A U-shaped clamp of 2.5 mm C45 sheet needs a thread in its bridge. The clamp is 16 wide inside, with 3.75 inside radii at the bends, and its bridge runs from 14 above the screw axis to 9 below it, with an 11 mm hole on the axis.

The screw is M10 x 1.25 and enters from between the legs. It has a 12 mm foot, and its last 1.9 mm under the foot has no thread. With the clamp shut, the foot's front face is 17.5 from the bridge's outer face. The clamp must be able to open at least 8 mm before your part meets the foot, and it grips the thickest bar when 7 open.

The screw pushes your part against the bridge with up to 6 kN. It must stay fixed through hardening and plating of the clamp. Make it for 30,000 clamps a year.

The sheet alone would hold two turns of thread, so I add a block. It is S355, because its low carbon helps the weld, and it is sawn from drawn flat bar, drilled and tapped. The clamp's C45 goes hard and brittle beside the weld, so the clamp must be tempered when it is hardened afterwards.

The block is 15 wide with edges rounded to 2 mm. Those edges rest in the clamp's bends and hold the block 0.5 off the bridge, so they act as the projections for resistance welding. In service the screw pushes it into the bends, and the welds mainly locate it.

Height is a trade between thread and travel. At 6 mm the top is 9 from the bridge's outer face, which leaves 8.5 of opening. On the thickest bar, 7 open, about 5.6 mm of thread is engaged. Taking half of a 10 mm cylinder as metal gives 88 mm², so 6 kN shears it at 68 MPa. The length of 18 spreads the load along the bends.

CAD program (build123d, mm):

```python
"""Clamp nut, about the screw axis. z = 0 is its face toward the bridge, 3 from the bridge's outer face; +z points to the screw's foot."""

from build123d import *

M10 = 10
BLOCK_W = 15
BLOCK_L = 18
BLOCK_H = 6
BLOCK_R = 2

with BuildPart() as nut:
    with BuildSketch(Plane.XZ):
        RectangleRounded(BLOCK_W, BLOCK_H, BLOCK_R, align=(Align.CENTER, Align.MIN))
    extrude(amount=BLOCK_L / 2, both=True)
    Hole(M10 / 2)

result = nut.part
```
